Design the seat that joins a drone's propeller motor to the end of its arm. The nozzle rod hangs from the same part.

- Datum: the arm's axis, and the motor's axis square to it, 42 mm inboard of the tube's end. The carbon tube has an outer ply of glass, is 40 mm across and has a 4.1 mm hole in each side at the motor's axis, to fix the motor's angle.
- The motor's foot stands 31 mm above the axis. It has a 16 mm pilot 3 mm long and four M4 threads at 17 mm along and 29 mm across.
- Two rod plates, 13 mm apart inside, are bolted 27 mm each way along the arm and 28 mm below the axis. The rod's stop meets the mount 34 mm below it.
- Loads: 190 N of thrust upward, 9.5 N m of motor torque.
- Wet, corrosive spray. 800 a year.

Almost everything here is constant along the arm: ring, platform, neck and lugs. At 800 a year that justifies an extrusion in 6061, sawn to 84 mm, then bored, slit and drilled.

The ring is bored to 40.1 mm and slit by 2 mm below. Two M4 bolts through the 13 mm lugs close it and hold the rod plates as well. Two short M4 screws in side flats enter the tube's holes and fix the angle, without reaching into its bore.

The platform is 4 mm thick. Half the thrust, 95 N, acts 19 mm outside the 20 mm neck: 1.8 N m on 84 x 4 mm, or 8 MPa. The motor's screws lie outside the ring, so a key reaches them from below. The pilot hole is 3.5 mm deep, in solid metal over the tube. The platform's corners are milled off.

In wet spray, bare aluminium corrodes fast against carbon. The mount is therefore anodised after all machining, its bore included, and the tube's glass ply lies between the two.

CAD program (CadQuery, mm):

```python
"""Motor mount."""

import cadquery as cq

TUBE_LEAD = 0.5
TUBE_CLAMP = 40.1
CLEAR_M4 = 4.5
HEAD_W = 48
MOUNT_L, MOUNT_R, MOUNT_TOP, PLATFORM_D, PLATFORM_T, MOUNT_NECK = 84, 22.5, 31, 80, 4, 20
MOUNT_LUG_W, MOUNT_LOW, MOUNT_SLIT, MOUNT_BOLT = 13, -34, 2, (27, -28)
MOTOR_HOLES = (34, 58)
MOTOR_PILOT = (16, 3)


def tube_screws(x, width=HEAD_W):
    """The two screws that clock a tube, one from each side."""
    return cq.Workplane("XZ").center(x, 0).circle(2).extrude(width / 2, both=True)


def mount_section():
    """The extrusion of the motor mount, without its bore."""
    neck, under = MOUNT_NECK / 2, MOUNT_TOP - PLATFORM_T
    platform = (
        cq.Workplane("YZ")
        .moveTo(0, 0)
        .lineTo(neck, 0)
        .lineTo(neck, under - 3)
        .tangentArcPoint((neck + 3, under), relative=False)
        .lineTo(PLATFORM_D / 2, under)
        .lineTo(PLATFORM_D / 2, MOUNT_TOP)
        .lineTo(0, MOUNT_TOP)
        .mirrorY()
        .extrude(MOUNT_L / 2, both=True)
    )
    lug = cq.Workplane("XY").box(MOUNT_L, MOUNT_LUG_W, -MOUNT_LOW).translate((0, 0, MOUNT_LOW / 2))
    return (
        cq.Workplane("YZ")
        .circle(MOUNT_R)
        .extrude(MOUNT_L / 2, both=True)
        .union(cq.Workplane("XY").box(MOUNT_L, HEAD_W, 10))
        .union(platform)
        .union(lug)
    )


def platform_plan():
    edge = PLATFORM_D / 2 - 2
    right = [(24, -edge), (MOUNT_L / 2, -24), (MOUNT_L / 2, 24), (24, edge)]
    return (
        cq.Workplane("XY", origin=(0, 0, MOUNT_TOP))
        .polyline(right + [(-x, y) for x, y in right[::-1]])
        .close()
        .extrude(-PLATFORM_T)
        .edges("|Z and (>X or <X)")
        .fillet(4)
        .edges("|Z and (>Y or <Y)")
        .fillet(10)
    )


top = cq.Workplane("XY", origin=(0, 0, MOUNT_TOP))

trim = top.rect(2 * MOUNT_L, 2 * PLATFORM_D).extrude(-PLATFORM_T).cut(platform_plan())
bore = cq.Workplane("YZ").circle(TUBE_CLAMP / 2).extrude(MOUNT_L / 2, both=True)
part = (
    mount_section()
    .cut(trim)
    .cut(bore)
    .faces("<X")
    .edges("%CIRCLE")
    .filter(lambda e: abs(e.radius() - TUBE_CLAMP / 2) < 1e-6)
    .chamfer(TUBE_LEAD)
)

part = (
    part.cut(top.circle(MOTOR_PILOT[0] / 2).extrude(-(MOTOR_PILOT[1] + 0.5)))
    .faces(">Z")
    .edges("%CIRCLE")
    .filter(lambda e: abs(e.radius() - MOTOR_PILOT[0] / 2) < 1e-6)
    .chamfer(0.5)
)

slit = cq.Workplane("XY").box(MOUNT_L, MOUNT_SLIT, -MOUNT_LOW).translate((0, 0, MOUNT_LOW / 2))
motor_holes = top.rarray(*MOTOR_HOLES, 2, 2).circle(CLEAR_M4 / 2).extrude(-PLATFORM_T)
bolts = (
    cq.Workplane("XZ")
    .pushPoints([(-MOUNT_BOLT[0], MOUNT_BOLT[1]), MOUNT_BOLT])
    .circle(CLEAR_M4 / 2)
    .extrude(HEAD_W / 2, both=True)
)

result = part.cut(tube_screws(0)).cut(slit).cut(motor_holes).cut(bolts)
```
